A square dust duct has to end in a round hose connection. Design the transition between them.

Both share one axis. The duct is 51 mm square steel tube with 2 mm wall and 4 mm outer corner radii. The hose connection is a round steel tube, 51 mm across with 2 mm wall. Both are cut square, and your part goes between their ends.

It carries only fine dust under suction, and the weight of a light hose. It must be airtight, and the opening should stay close to the tubes' 47 mm bore. Length is no concern. We need six a year.

Both tubes measure 51 mm, so a formed square-to-round cone would gain nothing. A flat plate with a hole closes the duct's four corners and gives the round tube a face to stand on.

It is 53 mm square, 1 mm proud of the duct all round, which leaves a ledge for an airtight weld. Its 5 mm corners follow the duct's 4 mm ones at the same distance.

The hole is 45 mm, 1 mm a side under the bore, so there is metal behind the round tube's thin wall when it is welded. That costs about 8 % of the round bore's area. The plate is 3 mm S235, a little heavier than the 2 mm walls, and is cut by laser.

The part in FreeCAD (millimetres):

```python
"""Duct collar."""

import FreeCAD as App
import Part
from FreeCAD import Vector

CAP_T = 3
DUCT = (51, 2)

side = DUCT[0] + 2

collar = Part.makeBox(side, side, CAP_T, Vector(-side / 2, -side / 2, 0))
corners = [e for e in collar.Edges if abs(e.BoundBox.ZLength - CAP_T) < 0.01]
collar = collar.makeFillet(5, corners)
collar = collar.cut(Part.makeCylinder((DUCT[0] - 6) / 2, CAP_T))

result = collar
Part.show(result)
```
